If a robot's carriage overruns its track, a rubber-like buffer at the end catches it. We need the piece that holds this buffer. Heights count from the top of the steel sleeper on which it stands.

- A cross member, a 100 x 100 mm box, lies on the track side from 95 to 195 mm high. The sleeper leaves a strip 50 mm wide outside it.
- The carriage's edge strikes at 345 mm.
- The buffer is 125 mm across and has an M12 stud 16 mm long. It needs a flat seat.
- It pushes outward, away from the cross member, with up to 65 kN.
- The piece may be welded to sleeper and cross member.
- Two per track, 20 a year.

The push acts 150 mm above the last support, the top of the cross member. That makes 65,000 x 150 = 9.75 kN m, and this bending sets the thickness.

A single upright plate of mild steel, 40 mm thick and 300 mm wide, has 300 x 40² / 6 = 80,000 mm³ there, so it sees 122 N/mm². At 30 mm it would see 217, close to yield. The 40 mm also fits on the 50 mm strip.

Above the cross member the bending falls off, so the sides taper to 150 mm at the top, 420 mm up. The buffer's whole seat still lies on the plate. An M12 thread, 19 mm deep, takes the stud without breaking through.

The outline is flame-cut, which suits this thickness, then the plate is tapped, welded in and painted.

CAD program (CadQuery, mm):

```python
"""Stop plate, drawn lying flat: x is the height above the sleeper's top, and the buffer sits on the face z = 40, toward the track."""

import cadquery as cq

PITCH = {3: 0.5, 4: 0.7, 5: 0.8, 6: 1, 8: 1.25, 10: 1.5, 12: 1.75, 16: 2, 18: 1.5, 20: 2.5, 24: 3, 25: 1.5, 32: 1.5}


def tap_drill(m):
    return round(m - PITCH[m], 2)


BUFFER_STUD = (12, 16)
SLEEPER = (200, 20)
BEAM = (220, 220, 10, 20)
BEAM_TOP = SLEEPER[1] + BEAM[1]
DECK_Z = 215
BLOCK = (140, 86, 70)
BED_THICK = 20
GROUT = 10
RAIL_Z = BEAM_TOP + GROUT + BED_THICK
PLATE = 50
CARRIAGE_Z = RAIL_Z + BLOCK[2]
STOP_PLATE = (300, 420, 40)
BUFFER_ON_STOP = (CARRIAGE_Z + PLATE / 2 - SLEEPER[1], 0, STOP_PLATE[2])


def threaded(body, m, depth):
    """Tapped holes from the workplane down, drilled two pitches deeper."""
    return body.cboreHole(tap_drill(m), m, depth, depth + 2 * PITCH[m])


def buffer_threads(body):
    return threaded(body, BUFFER_STUD[0], BUFFER_STUD[1] + 3)


half, knee = STOP_PLATE[0] / 2, DECK_Z - SLEEPER[1]
stop = (
    cq.Workplane("XY")
    .polyline([(0, -half), (knee, -half), (STOP_PLATE[1], -75), (STOP_PLATE[1], 75), (knee, half), (0, half)])
    .close()
    .extrude(STOP_PLATE[2])
    .edges("|Z and >X")
    .fillet(20)
)
stop = buffer_threads(stop.faces(">Z").workplane(origin=BUFFER_ON_STOP))

result = stop
```
